At the front of each rubber track a free-running wheel turns the band round and takes its tension. The wheel's axis is 184 mm above the ground, and the inside of the band's top run is at 253 mm. The band has guide horns 14 mm tall on both sides of its middle, 34 mm apart. The wheel turns on a fixed 20 mm axle between fork legs 78 mm apart, in two 20 x 47 x 14 bearings, each with a 30 x 47 x 7 shaft seal outside it. When the robot reverses hard, the track pulls on it with up to 4,700 N, at about 100 rpm. It runs in salt water and sand; 60 a year.

Axis and band fix the rim at 138 mm across. The rim is 28 mm wide and so runs between the horns with 3 mm on each side. Beside it the wheel drops to a 58 mm hub, which the horns clear easily and from which sand can fall away.

The hub is 60 mm wide, leaving 9 mm to each fork leg. A 47 mm bore in each end takes the bearing against a shoulder, sunk 9 mm so that the seal fits outside it in the same bore. Each bearing carries 2,350 N, about a third of its static rating.

I turn it from 6061 bar. Sixty a year wouldn't pay for a casting pattern, since the bores would need turning anyway. Bare aluminium would wear quickly under a sandy band, so the wheel is hard anodised. The bearing bores are 0.015 mm under size, which keeps the outer rings from creeping under the turning load.

The model, in FreeCAD:

```python
"""Idler."""

import FreeCAD as App
import Part
from FreeCAD import Vector

IDLER_D = 138
IDLER_W = 60
BEARING_D, BEARING_W, BEARING_SUNK, BEARING_PRESS = 47, 14, 9, 0.015  # 6204-2RS C3 in an N7 seat, against a shoulder
RIM_W = 28


def revolved(*points):
    """A half section of (diameter, z) points, turned about z."""
    outline = [Vector(d / 2, 0, z) for d, z in points]
    face = Part.Face(Part.makePolygon(outline + outline[:1]))
    return face.revolve(Vector(0, 0, 0), Vector(0, 0, 1), 360)


def wheel(width, half_rim):
    """A wheel about z with a 6204 seat in each end; half_rim: its outline from the middle to one end."""
    end, seat, bore = width / 2, width / 2 - BEARING_SUNK - BEARING_W, BEARING_D - BEARING_PRESS
    half = [*half_rim, (BEARING_D + 2, end), (bore, end - 1), (bore, seat), (40, seat)]
    return revolved(*half, *[(d, -z) for d, z in half[::-1]])


d = IDLER_D

result = wheel(IDLER_W, [(d, RIM_W / 2 - 2), (d - 4, RIM_W / 2), (58, RIM_W / 2), (58, IDLER_W / 2 - 1), (56, IDLER_W / 2)])
Part.show(result)
```
